A robot's forearm is split down its middle plane so that the wrist's gearmotor can be laid in. You design the right half. Datum: the wrist's pitch axis, on the middle plane.

The gearmotor reaches 17 mm to the right and 20 mm up and down; its motor runs back to 110 mm. On the axis it has a 20 mm pilot, 3 mm high. A 6802 bearing (24 × 5) belongs as far out as possible; the wrist's cheek swings past at 31 mm. The wrist turns ±90°, with its nearest wall 37 mm from the axis.

The elbow's lug enters from behind, up to 88 mm from the axis. It is 43.7 mm wide and 64 mm high, with a slot 40 mm high, back to 115 mm, that takes the motor's end. M4 bolts cross it and both halves at 95 and 108 mm, 26 mm above and below the axis; two more join the halves at 44 mm, ±25 mm. The nuts go on your side, below the surface. Leads leave downward at 62 mm.

The loaded arm bends the elbow end with 20 N m. One a year.

The half is a curved shell with bosses inside, so I sinter it in PA12. The bearing seat and the motor's pilot bore are then bored in line. Through that pilot the motor itself lines up both halves with its shaft.

The skin lies 30 mm from the middle, 1 mm inside the cheek, with 4 mm walls. The nose is a 34 mm arc about the wrist's axis, which leaves 3 mm to the wrist's wall; just behind the axis, at ±90°, about 2 mm remain. Towards the elbow the shell deepens to 37 mm either way, to wrap round the lug. A 7 mm radius softens the outer edge, where it thins the wall to 2.8 mm.

At the lug the wall is thickened inward until it bears on the lug's side. The four bolts there share 20 N m at 26.8 mm: 187 N each, half of it on this side, or about 8 MPa under the nut pockets. The pockets are hexagonal and hold the nuts. The front bolts pass through 11 mm posts, so tightening can't cave in the shell.

Half of a 10 mm hole in the lower edge lets the leads out.

CAD program (build123d, mm):

```python
"""Right forearm shell.

The origin is on the elbow's axis, in the middle plane, 172 mm behind the wrist's axis; x runs to the left, y to the rear, z up.
"""

import math
from collections import namedtuple
from types import SimpleNamespace as Size
from build123d import *

X, Y, Z, ORIGIN = Vector(1, 0, 0), Vector(0, 1, 0), Vector(0, 0, 1), Vector(0, 0, 0)
ADD = Mode.ADD
CUT = Mode.SUBTRACT
BOTH = (1, -1)


def sin(degrees):
    return math.sin(math.radians(degrees))


def cos(degrees):
    return math.cos(math.radians(degrees))


def ring(pcd, count, first=0):
    """Points on a bolt circle."""
    return [(pcd / 2 * cos(first + 360 * k / count), pcd / 2 * sin(first + 360 * k / count)) for k in range(count)]


def corners(a, b, centre=(0, 0)):
    """The four points at plus and minus a and b."""
    return [(centre[0] + i * a, centre[1] + j * b) for i in BOTH for j in BOTH]


def about(half, centre=0):
    return centre - half, centre + half


def across(points, x):
    return [(x, y, z) for y, z in points]


CLEAR = {2.5: 2.9, 3: 3.4, 4: 4.5, 5: 5.5, 6: 6.6, 8: 9}  # ISO 273
COUNTERBORE = {2.5: 5.5, 3: 6.5, 4: 8, 5: 10, 6: 11.5}
NUT = {4: (7, 5), 5: (8, 6.2), 6: (10, 7), 14: (21, 17)}  # across flats, height
Bearing = namedtuple("Bearing", "number bore d wide race")
B6802 = Bearing(6802, 15, 24, 5, 17.9)
PLAY = 0.3  # on the diameter, where a print slides over another piece
BOND = 0.03  # on the diameter of a seat bored in a print; round a bearing, retaining compound takes it up
FIT = 0.02  # off a shaft that slides into its hole, and off a seat that a bearing is pressed into
HOME = Size(d=4, long=20, magnet=4, magnet_high=2, pocket=4.5, gap=1.3)  # a Hall switch trips 3.5 mm before its magnet's middle
ARM = Size(base_y=-135, shoulder=173, upper=360, fore=172, wrist=112, offset=4, lean=29)
FOREARM = Size(half=30, wall=4, rear=-52, rear_half=37, nose=34, edge=7, lug=(20, 32), lug_half=22, lug_end=-84, pad=-48.5, pad_end=-57,
               bolts=[(-64, 26), (-64, -26), (-77, 26), (-77, -26), (-128, 25), (-128, -25)], post=11, lead=(-110, 10), switch=20.5)
PITCH_MOTOR = Size(wide=34, high=40, front=17, back=41, can=31, can_z=3, can_long=69, hexagon=8, shaft=30, pilot=20, pilot_high=3,
                   screws=corners(12, 14, (24, 0)))
WRIST_HUB = Size(start=20.5, neck=17.5, flange=36, flange_thick=3, pcd=28)
YOKE = Size(inner=31, outer=39, cheek=24, bridge=37, shoulder=48, waist=66, half=25, below=22, above=48, front=91, nose_at=78,
            bore=42, corner=4, cap_screw=(21, 76), relief=7.5)


def facing(origin, z, x=None):
    """A place whose z points the given way."""
    return Location(Plane(origin=origin, z_dir=z, x_dir=x) if x is not None else Plane(origin=origin, z_dir=z))


def outline(points, radius=0):
    """A sketch through the points, its corners rounded."""
    area = sum(a[0] * b[1] - b[0] * a[1] for a, b in zip(points, points[1:] + points[:1]))
    face = Face(Wire.make_polygon(points if area > 0 else points[::-1]))
    return face.fillet_2d(radius, face.vertices()) if radius else face


def rectangle(us, vs, radius=0):
    (u0, u1), (v0, v1) = us, vs
    return outline([(u0, v0), (u1, v0), (u1, v1), (u0, v1)], radius)


def prism(sketch, axis, span, mode=ADD):
    """A sketch extruded along X (drawn in y, z), Y (in x, z) or Z (in x, y) between two coordinates."""
    plane = Plane.YZ if axis == X else Plane.XZ if axis == Y else Plane.XY
    extrude(Pos(axis * min(span)) * (plane * sketch), amount=abs(span[1] - span[0]), dir=axis, mode=mode)


def block(xs, ys, zs, mode=ADD, radius=0):
    prism(rectangle(xs, ys, radius), Z, zs, mode)


def rods(d, starts, along, length, mode=ADD):
    with Locations(*[facing(start, along) for start in starts]):
        Cylinder(d / 2, length, align=(Align.CENTER, Align.CENTER, Align.MIN), mode=mode)


def bores(d, starts, along, length):
    rods(d, starts, along, length, CUT)


def barrel(d, axis, span, mode=ADD, centre=ORIGIN):
    """A cylinder about an axis through the centre, between two coordinates."""
    rods(d, [Vector(centre) + axis * min(span)], axis, abs(span[1] - span[0]), mode)


def hexagon(flats, centre=(0, 0), turn=0):
    return outline([(centre[0] + x, centre[1] + y) for x, y in ring(flats / cos(30), 6, turn)])


def screw_holes(size, seats, along, length, head_room=0):
    """Clearance holes from the heads' seats, with counterbores behind them."""
    bores(CLEAR[size], seats, along, length)
    if head_room:
        bores(COUNTERBORE[size], seats, -along, head_room)


PITCH_MOTOR_SCREWS = [(y - ARM.fore, z) for y, z in PITCH_MOTOR.screws]
FOREARM.seat = FOREARM.half - 5  # of screw heads and nuts


def forearm_side(wall):
    """The forearm's outline from the side, so far inside its skin."""
    rear_half = FOREARM.lug[1] + PLAY / 2 if wall else FOREARM.rear_half
    with BuildSketch() as sketch:
        with BuildLine():
            nose = FOREARM.nose - wall
            Polyline((-ARM.fore, nose), (FOREARM.lug_end - 1, rear_half), (FOREARM.rear, rear_half),
                     (FOREARM.rear, -rear_half), (FOREARM.lug_end - 1, -rear_half), (-ARM.fore, -nose))
            ThreePointArc((-ARM.fore, -nose), (-ARM.fore - nose, 0), (-ARM.fore, nose))
        make_face()
    return sketch.sketch


WRIST_HUB.face = YOKE.outer + WRIST_HUB.flange_thick
WRIST_HUB.hexagon = PITCH_MOTOR.hexagon + 4 * FIT
PITCH_MOTOR.journal = PITCH_MOTOR.hexagon + 4
side = -1

skin, inside, seat = side * FOREARM.half, side * (FOREARM.half - FOREARM.wall), side * FOREARM.seat
wrist = Vector(0, -ARM.fore, 0)
with BuildPart() as part:
    prism(forearm_side(0), X, (0, skin))
    rim = part.faces().sort_by(Axis.X)[-1 if side > 0 else 0].edges()
    fillet([edge for edge in rim if edge.center().Y < FOREARM.rear - 1], FOREARM.edge)
    prism(forearm_side(FOREARM.wall), X, (0, inside), CUT)
    block((side * FOREARM.lug_half, inside), (FOREARM.lug_end, FOREARM.rear), about(FOREARM.lug[1] + PLAY / 2))
    rods(FOREARM.post, across(FOREARM.bolts[4:], 0), side * X, FOREARM.half - FOREARM.wall)
    barrel(B6802.d + 2 * FOREARM.wall, X, (side * (PITCH_MOTOR.wide / 2 + PLAY), inside), centre=wrist)
    if side > 0:
        rods(FOREARM.post, across(PITCH_MOTOR_SCREWS, PITCH_MOTOR.wide / 2), X, inside - PITCH_MOTOR.wide / 2)
        screw_holes(4, across(PITCH_MOTOR_SCREWS, seat), -X, FOREARM.seat, FOREARM.half)
        barrel(2 * HOME.d + 2, X, (WRIST_HUB.start, inside), centre=wrist - Y * FOREARM.switch)
        barrel(HOME.d + BOND, X, (0, skin), CUT, wrist - Y * FOREARM.switch)
    barrel(B6802.d + BOND, X, (skin - side * B6802.wide, skin), CUT, wrist)
    barrel(PITCH_MOTOR.pilot + BOND, X, (0, skin), CUT, wrist)  # the motor's pilots line up both shells with its shaft
    bores(CLEAR[4], across(FOREARM.bolts, 0), side * X, FOREARM.half)
    for bolt in FOREARM.bolts:
        pocket = Pos(*bolt) * Face(Wire.make_circle(COUNTERBORE[4] / 2)) if side > 0 else hexagon(NUT[4][0] + PLAY, bolt)
        prism(pocket, X, (seat, skin), CUT)
    bores(FOREARM.lead[1], [Y * FOREARM.lead[0]], -Z, FOREARM.rear_half)

result = part.part
```
